Each of two crankshafts in a robot reducer runs in a pair of taper roller bearings that must be preloaded. Each bearing cup is backed by a bore circlip, which cannot be adjusted. This part goes between one cup of each pair and its circlip, and sets the preload.

- Bore: 27.98 mm.
- Cup: 28 mm outside, pressed in; its back face reaches inward to 21.1 mm diameter.
- Circlip: for a 28 mm bore, 1.2 mm thick, touching only a narrow band near the bore wall.
- Gap between them: 1.4 mm on average, different in every unit and measured before assembly.
- The shaft and the other turning parts end 1 mm or more short of the cup's back face.
- The part itself stands still, in grease.
- Quantity: 100,000 a year.

Only the thickness matters here, and it differs from unit to unit. So the part is the simplest thing that can be ground to size: a flat ring, blanked from C45 strip thicker than needed, tumbled, then ground on both faces to the measured gap, less the height that the press fits of cups and cones add to the bearings, plus the squeeze that makes the preload. The mean is 1.4 mm.

Nothing slides on it, so it needs no hardening.

The outside is 27.8 mm, which drops into the bore with 0.09 mm all round while keeping the ring under the circlip's narrow band. The 20 mm hole lies inside the cup's 21.1 mm edge, so the ring covers the cup's whole back face and spreads the circlip's push. The turning parts end at least 1 mm short of it.

The part in FreeCAD (millimetres):

```python
"""Crank spacer."""

import FreeCAD as App
import Part
from FreeCAD import Vector

CRANK_SPACER_ID, CRANK_SPACER_OD, CRANK_SPACER_T = 20, 27.8, 1.4
bore = CRANK_SPACER_ID
outside = CRANK_SPACER_OD
thickness = CRANK_SPACER_T

ring = Part.makeCylinder(outside / 2, thickness)
ring = ring.cut(Part.makeCylinder(bore / 2, thickness))

result = ring
Part.show(result)
```
